This part carries the spring of a coil-over shock and lets the rider set its preload. Zero is the rim face of the body's base cap.

- The rim is a flat ring from 38.9 to 45 mm diameter, with one lug 8 mm wide and 2.5 mm high.
- The body tube rises through the part: 38 mm plus paint, with a weld around its foot just inside the rim.
- Two rings with M45 × 1.5 threads, each 4 mm thick, run on the part and jam together. On them lies a spring seat, 2 mm thick with a 45.5 mm bore. Its underside must travel from 31 to 55 mm.

The spring pushes down with up to 3.1 kN. A hook spanner turns the rings, and the part must not turn with them. Expect snow, meltwater and grit. Quantity: 20,000 a year.

The part is turned from S355 tube and zinc plated with a yellow finish, since paint would clog the thread. The thread is cut undersize to leave room for the plating.

The bore is 38.4 mm, so it slides over the painted tube. At the foot it opens by 1.2 mm a side to clear the weld. Under the thread's root 2.3 mm of wall remains, and 3.1 kN loads it to only about 10 MPa.

The length is 58 mm. The lower 22 mm is plain; there the thread ends and stops the lock ring at least preload. The other 36 mm holds the seat's 24 mm of travel, both rings and the seat itself. A 1 mm chamfer starts the rings.

A notch in the foot, 8.5 mm wide and 3 mm high, fits over the lug with play on all sides. The sleeve therefore stands on the rim, and the lug only takes the spanner's torque.

CAD program (FreeCAD, mm):

```python
"""Threaded sleeve."""

from math import radians, tan

import FreeCAD as App
import Part
from FreeCAD import Vector

SLEEVE_L = 58
SLEEVE_BORE = 38.4
PLAIN_L = 22
THREAD_D, THREAD_P, THREAD_FLAT = 45, 1.5, 0.25  # M45 x 1.5
SLEEVE_D = 44.9
THREAD_ROOT_D = 43.05
WELD_RELIEF, THREAD_LEAD = 1.2, 1
KEY_W = 8.5
KEY_H = 3


def ring(outer, bore, height):
    return Part.makeCylinder(outer / 2, height).cut(Part.makeCylinder(bore / 2, height))


def rim(shape, diameter, z):
    return [
        e
        for e in shape.Edges
        if isinstance(e.Curve, Part.Circle)
        and abs(e.Curve.Radius - diameter / 2) < 1e-6
        and abs(e.Curve.Center.z - z) < 1e-6
    ]


def thread_turn(crest_d, root_d):
    """One turn of the thread's 60 degree groove, outside or inside."""
    root, out = root_d / 2, crest_d / 2 + (crest_d - root_d) / 40
    mouth = THREAD_FLAT / 2 + abs(out - root) * tan(radians(30))
    helix = Part.makeHelix(THREAD_P, THREAD_P, THREAD_D / 2)
    profile = Part.makePolygon([
        Vector(root, 0, -THREAD_FLAT / 2),
        Vector(out, 0, -mouth),
        Vector(out, 0, mouth),
        Vector(root, 0, THREAD_FLAT / 2),
        Vector(root, 0, -THREAD_FLAT / 2),
    ])
    return Part.Wire(helix).makePipeShell([profile], True, True)


sleeve = ring(SLEEVE_D, SLEEVE_BORE, SLEEVE_L)
sleeve = sleeve.makeChamfer(WELD_RELIEF, rim(sleeve, SLEEVE_BORE, 0))  # clears the tube's weld
sleeve = sleeve.makeChamfer(THREAD_LEAD, rim(sleeve, SLEEVE_D, SLEEVE_L))

groove = thread_turn(SLEEVE_D, THREAD_ROOT_D)
grooves = [
    groove.translated(Vector(0, 0, PLAIN_L + k * THREAD_P))
    for k in range(int((SLEEVE_L - PLAIN_L) / THREAD_P) + 1)
]
sleeve = sleeve.cut(grooves)

key = Part.makeBox(SLEEVE_D, KEY_W, KEY_H, Vector(0, -KEY_W / 2, 0))
result = sleeve.cut(key)
Part.show(result)
```
